- Drives a toothed belt from a small servo motor in a robot's forearm.
- Belt: round-tooth profile H5M, 5 mm pitch, 9 mm wide. It runs to a pulley of 36 teeth that must turn at the same speed.
- Datum: the motor's mounting face.
  - shaft Ø14 with a 5 mm key, from a shoulder at 4 mm to its end at 16 mm
  - belt's middle at 11.75 mm
- On the shaft's end a Ø62 disc is screwed against the pulley. It also guides the belt's outer edge.
- Peak torque 2.1 N m, both ways, up to 6,000 rpm.
- Fast starts and stops, so low inertia matters. Dry, but some fine sand may get in when the covers are off.
- 800 a year, two in each robot.

Equal speed means 36 teeth here too: a pitch diameter of 36 × 5 / π = 57.3 mm. At peak torque the belt pulls 2.1 / 0.0286 = 73 N, which is little, so inertia and wear choose the material. 6061 is light, and hard anodising protects the teeth from sand.

The blank is turned, then the H5M grooves are milled. The toothed rim is 10.5 mm wide for the 9 mm belt. A Ø62 flange, 1.5 thick, guides the belt on the motor's side. The other side stays open, because the screwed disc is the second flange; the belt slips on before the disc is fitted.

A Ø26 hub, 1 mm long, rests on the shaft's shoulder and sets the belt's line. The pulley ends at 17 mm, 1 mm past the shaft, so the disc clamps the pulley and not the shaft's end. A keyway 5 wide and 2.3 deep carries the torque.

The model, in build123d:

```python
"""Motor pulley. z = 0 is the flange's face on the motor's side, 5 mm past the motor's mounting face; z points to the shaft's end."""

import math
from collections import namedtuple
from build123d import *

def polar(r, angle):
    return r * math.cos(math.radians(angle)), r * math.sin(math.radians(angle))


def turned(outline):
    """A body of revolution about z from (radius, z) points; a third number rounds that corner."""
    with BuildPart() as round_body:
        revolve(Plane.XZ * rounded_outline(outline), Axis.Z)
    return round_body.part


def rounded_outline(points):
    """A face in XY from (x, y) or (x, y, corner radius) points."""
    with BuildSketch() as sketch:
        Polygon(*[p[:2] for p in points], align=None)
        for x, y, *r in points:
            if any(r):
                fillet(sketch.vertices().sort_by_distance((x, y, 0))[0], *r)
    face = sketch.sketch.face()
    return face if face.normal_at().Z > 0 else -face


LEAD = 0.5  # lead-in chamfer
KEYS = {10: (3, 1.4, 1.8), 14: (5, 2.3, 3), 19: (6, 2.8, 3.5), 22: (6, 2.8, 3.5)}  # DIN 6885, by shaft: width, depth in the hub, depth in the shaft


def keyway(shaft, z0, z1):
    w, deep, _ = KEYS[shaft]
    with Locations((0, 0, z0)):
        Box(shaft / 2 + deep, w, z1 - z0, align=(Align.MIN, Align.CENTER, Align.MIN), mode=Mode.SUBTRACT)


Servo = namedtuple("Servo", "name flange plate length pilot pilot_h pcd m shaft shaft_l end_m grams seal", defaults=(0,))
SERVO_60 = Servo("AC servo motor 0.4 kW 400 V, 1.27 N m, 6000 rpm, flange 60, with short shaft, 24 V brake, thermal protector and absolute encoder", 60, 7, 114, 50, 3, 70, 4, 14, 16, 5, 1600)
BELT_PITCH = 5
PULLEY_TEETH = 36
LEDGE_Y = 55.5
PULLEY_Y = 60.5
PULLEY_R = PULLEY_TEETH * BELT_PITCH / (2 * math.pi)
PITCH_LINE, GROOVE_DEPTH, GROOVE_R, GROOVE_FLARE, TIP_R = 0.57, 2.16, 1.55, 6, 0.48  # the groove of ISO 13050 H5M
PULLEY_FLANGE, PULLEY_FLANGE_T, PULLEY_W, PULLEY_BORE = 62, 1.5, 12, 14
PULLEY_HUB = PULLEY_Y - LEDGE_Y - SERVO_60.pilot_h - 1
GROOVE_ANGLES = [(k + 0.5) * 360 / PULLEY_TEETH for k in range(PULLEY_TEETH)]


def pulley_outline(hub):
    bore, rim, tip = PULLEY_BORE / 2, PULLEY_FLANGE / 2, PULLEY_R - PITCH_LINE
    return [(bore + LEAD, -hub), *([(13, -hub), (13, 0)] if hub else []), (rim, 0), (rim, PULLEY_FLANGE_T), (tip, PULLEY_FLANGE_T), (tip, PULLEY_W), (bore, PULLEY_W), (bore, LEAD - hub)]


def groove_flank():
    """Half a groove on +x, from the rim inward: the tip's round from its start by its middle to its end, and the end of the flank."""
    tip, along, across = PULLEY_R - PITCH_LINE, Vector(polar(1, GROOVE_FLARE)), Vector(polar(1, 90 + GROOVE_FLARE))
    root = Vector(tip - GROOVE_DEPTH + GROOVE_R, 0) + across * GROOVE_R
    beside = root + across * TIP_R
    centre = beside + along * (math.sqrt((tip - TIP_R) ** 2 - beside.dot(across) ** 2) - beside.dot(along))
    return [tuple(p)[:2] for p in (centre.normalized() * tip, centre + (centre.normalized() - across).normalized() * TIP_R, centre - across * TIP_R, root)]


hub = PULLEY_HUB

left = groove_flank()
right, floor = [(x, -y) for x, y in left], PULLEY_R - PITCH_LINE - GROOVE_DEPTH
with BuildPart() as wheel:
    add(turned(pulley_outline(hub)))
    with BuildSketch(Plane.XY.offset(PULLEY_FLANGE_T), mode=Mode.PRIVATE) as groove:
        with BuildLine():
            for side in (left, right):
                ThreePointArc(*side[:3])
                Line(*side[2:])
            ThreePointArc(left[3], (floor, 0), right[3])
            Polyline(left[0], (PULLEY_R + 1, 0), right[0])
        make_face()
    with PolarLocations(0, PULLEY_TEETH, GROOVE_ANGLES[0]):
        add(Solid.extrude(groove.sketch.face(), (0, 0, PULLEY_W)), mode=Mode.SUBTRACT)
    keyway(PULLEY_BORE, -hub, PULLEY_W)

result = wheel.part
```
